We need 2,000 belly covers a year for a spraying drone that works in rain and drift. Take the body's centre on the seam as origin, nose toward -y: a canopy with 2 mm walls stands on the outline (0, -186), (55, -162), (113, -129), (134, -56), (156, -38), (156, 38), (134, 56), (113, 129), (55, 162), (0, 176), mirrored, with screws of 2.2 mm entering 7 mm above the seam at (±33, -172), (±125, ±85), (±33, 168), and six arms, the first toward +x and all with their axes in the seam, pass every 60° in rubber rings for 46 mm holes. The frame plate's underside is 25 mm below the seam, with 2.9 mm tapping screws coming down at (0, ±140) and (±72, ±44); leg fittings bolted under it at (±110, ±68) reach 31 mm inboard and 22 mm sideways, their 18 mm legs, in 25 mm collars, leaning out by 20°; cable grommets with a 2 mm groove need holes of 25 mm at the centre and 16 mm at (0, 104), and battery packs begin 98 mm below the seam.

Only its own weight, the canopy, wind and handling load this cover, so a PC-ABS moulding with a 2 mm floor is enough. Its upright walls are thicker, from 2.5 mm at their foot to 4.2 mm at the seam, where they carry the canopy's wall and the lip side by side; this rim cools last and may show sink marks. The cover is 44 mm deep, which leaves 54 mm above the packs for hands and plugs.

Six bosses rise 17 mm from the floor to the frame plate, each with a blind pilot hole, so the screws do not pierce the outside. A lip stands 12 mm above the seam inside the canopy and is interrupted at the arms. Behind each canopy screw a round column thickens it, because a 2.2 mm screw would find little hold in the lip alone. These 1.7 mm pilots lie across the mould's draw and are drilled in a jig.

The leg openings run out through the side wall, so the leaning legs can go in after the shell is fitted. They stay open, and some spray can enter there. Radii of 3 mm inside the belly and 0.5 mm at the roots of bosses and columns ease the plastic's flow and spread stress.

The model, in CadQuery:

```python
"""Lower shell."""

import math
import cadquery as cq

ARM_Z = 414  # height of the arm plane, which is the seam, over the ground
ARM_ANGLES = [60 * k for k in range(6)]
TAPPING_PILOT = 2.3
NOSE_Y, TAIL_Y = -186, 176
SIDE_FACE_R, SIDE_FACE_HALF = 156, 38
CORNER_FACE_R, CORNER_FACE_HALF = 168, 33
WAIST = (134, 56)
SHELL_DRAFT = 1.5
SHELL_COVE = 1.2  # where two walls meet in a hollow corner
SHELL_CORNER, SHELL_CREASE, RIB_ROOT = 2, 3, 0.5  # inside radii: upright corners, behind creases, roots of lip, ribs and bosses
BELLY = [(0, 0), (-32, 2.2), (-44, 20)]  # z, inset from the plan
BELLY_ROOM = [(13, 4.1), (-31, 4.6), (-42, 20.6)]
LIP = [(0, 2.25), (12, 2.6)]
CANOPY_SCREW_Z, CANOPY_SCREW_D = 7, 2.2
PORT_D = 46
LEG_NOTCH, LEG_NOTCH_Z = [(-33, 7), (-14, 24), (8, 24), (17, 16), (45, 16)], -26  # half its outline, from the top of the leg
SHELL_BOSSES = [(0, -140), (0, 140), (-72, 44), (72, 44), (-72, -44), (72, -44)]
MAIN_GROMMET, TAIL_GROMMET, TAIL_HOLE_Y = (25, 19), (16, 12), 104  # hole and bore: battery leads; pump and signal plugs
PLATE_T = 2
CLAMP_H = 46
PLATE_UNDER = -CLAMP_H / 2 - PLATE_T
SKID_X = 245
CUSHION_D = 35
SKID_Z = CUSHION_D / 2
LEG_Y = 68
LEG_LEAN = 20
UP = cq.Vector(0, 0, 1)


def tan(angle):
    return math.tan(math.radians(angle))


def polar(angle, along, across=0):
    c, s = math.cos(math.radians(angle)), math.sin(math.radians(angle))
    return along * c - across * s, along * s + across * c


def both_sides(half):
    """A closed outline from its half on +x."""
    return [*half, *[(-x, y) for x, y in reversed(half) if x]]


def inset(points, by):
    """An anticlockwise outline with every side moved inward."""
    corners = [cq.Vector(*p) for p in points]
    normals = [UP.cross(b - a).normalized() for a, b in zip(corners, corners[1:] + corners[:1])]
    moved = [p + (m + n) * (by / (1 + m.dot(n))) for p, m, n in zip(corners, normals[-1:] + normals, normals)]
    return [(p.x, p.y) for p in moved]


def figure(points, plane):
    return cq.Wire.makePolygon([plane.toWorldCoords(p) for p in points], close=True)


def leg_x(z):
    return SKID_X - (z - SKID_Z) * tan(LEG_LEAN)


PLAN = both_sides([(0, NOSE_Y), polar(-60, CORNER_FACE_R, -CORNER_FACE_HALF), polar(-60, CORNER_FACE_R, CORNER_FACE_HALF),
                   (WAIST[0], -WAIST[1]), (SIDE_FACE_R, -SIDE_FACE_HALF), (SIDE_FACE_R, SIDE_FACE_HALF), WAIST,
                   polar(60, CORNER_FACE_R, -CORNER_FACE_HALF), polar(60, CORNER_FACE_R, CORNER_FACE_HALF), (0, TAIL_Y)])
PORT_RS = [CORNER_FACE_R if angle % 180 else SIDE_FACE_R for angle in ARM_ANGLES]
PORTS = [cq.Plane(origin=(*polar(angle, r), 0), xDir=(*polar(angle, 0, 1), 0), normal=(*polar(angle, 1), 0))
         for angle, r in zip(ARM_ANGLES, PORT_RS)]
LEAD_HOLES = [((0, 0), MAIN_GROMMET[0]), ((0, TAIL_HOLE_Y), TAIL_GROMMET[0])]
LIP_GAP = both_sides([(PORT_D / 2, 0), (PORT_D / 2 + 2, 14)])
LEG_TOP_X = leg_x(ARM_Z + PLATE_UNDER)


def screw_seat(start, end, share):
    """A plane on the canopy's wall, between two corners of the plan, facing out."""
    a, b = cq.Vector(*PLAN[start]), cq.Vector(*PLAN[end])
    out = (b - a).cross(UP).normalized() * (1 if end > start else -1)
    at = a + (b - a) * share - out * (CANOPY_SCREW_Z * tan(SHELL_DRAFT)) + UP * CANOPY_SCREW_Z
    return cq.Plane(origin=at, normal=(out + UP * tan(SHELL_DRAFT)).normalized())


CANOPY_SEATS = [screw_seat(side * a, side * b, 0.6) for side in (1, -1) for a, b in ((0, 1), (2, 3), (7, 6), (9, 8))]


def upright(edge):
    return edge.BoundingBox().zlen > 1


def plan_solid(levels):
    """A solid through insets of the plan."""
    wires = [figure(inset(PLAN, by), cq.Plane.XY(origin=(0, 0, z))) for z, by in levels]
    return cq.Workplane(obj=cq.Solid.makeLoft(wires, True))


def leg_notches():
    outline = [*[(u, -v) for u, v in LEG_NOTCH], *reversed(LEG_NOTCH)]
    notches = []
    for side in (1, -1):
        for y in (-LEG_Y, LEG_Y):
            top, bottom = [cq.Plane(origin=(side * LEG_TOP_X, y, z), xDir=(side, 0, 0), normal=(0, 0, 1))
                           for z in (LEG_NOTCH_Z, LEG_NOTCH_Z - 24)]
            notches.append(cq.Solid.makeLoft([figure(outline, top), figure(inset(outline, -1.2), bottom)]))
    return notches


def belly_room():
    floor = BELLY_ROOM[-1][0]
    room = plan_solid(BELLY_ROOM).edges("not >Z").fillet(SHELL_CREASE)
    ribs = [wall.origin - wall.zDir * 5.2 for wall in CANOPY_SEATS]  # one behind each canopy screw
    for rib in ribs:
        room = room.cut(cq.Solid.makeCone(2.8, 2.3, BELLY_ROOM[0][0] - floor, cq.Vector(rib.x, rib.y, floor)))

    def at_rib(edge):
        c = edge.Center()
        return c.z < 0 and any(math.hypot(c.x - rib.x, c.y - rib.y) < 3 for rib in ribs)

    return room.edges().filter(at_rib).fillet(RIB_ROOT)


def lower_shell_form():
    floor = BELLY_ROOM[-1][0]
    # the hollow corners of the belly are at the waist
    shell = (
        plan_solid(BELLY)
        .edges()
        .filter(lambda e: upright(e) and 45 < abs(e.Center().y) < WAIST[1])
        .fillet(SHELL_COVE)
    )
    shell = shell.union(plan_solid(LIP).edges().filter(upright).fillet(SHELL_CORNER))
    lip_root = shell.faces("+Z").faces("<Z").val().innerWires()[0].Edges()
    shell = shell.newObject(lip_root).fillet(RIB_ROOT)
    shell = shell.cut(belly_room())

    for port in PORTS:
        shell = shell.cut(cq.Workplane(port).circle(PORT_D / 2).extrude(10, both=True))
        shell = shell.cut(cq.Workplane(port).polyline(LIP_GAP).close().extrude(10, both=True))
    for notch in leg_notches():
        shell = shell.cut(notch)

    boss_h = PLATE_UNDER - floor
    for x, y in SHELL_BOSSES:
        shell = shell.union(cq.Workplane(obj=cq.Solid.makeCone(3.5, 3.2, boss_h, cq.Vector(x, y, floor))))
    shell = (
        shell.edges("%CIRCLE")
        .filter(lambda e: abs(e.Center().z - floor) < 0.01 and abs(e.radius() - 3.5) < 0.01)
        .fillet(RIB_ROOT)
    )
    for x, y in SHELL_BOSSES:
        shell = shell.cut(
            cq.Solid.makeCone(TAPPING_PILOT / 2 - 0.12, TAPPING_PILOT / 2 + 0.05, boss_h, cq.Vector(x, y, floor))
        )

    for at, d in LEAD_HOLES:
        shell = shell.cut(cq.Workplane("XY").center(*at).circle(d / 2).extrude(50, both=True))
    return shell


result = lower_shell_form()
for seat in CANOPY_SEATS:
    result = result.cut(
        cq.Workplane(seat).workplane(offset=-LIP[0][1] - 8).circle((CANOPY_SCREW_D - 0.5) / 2).extrude(9)
    )
```
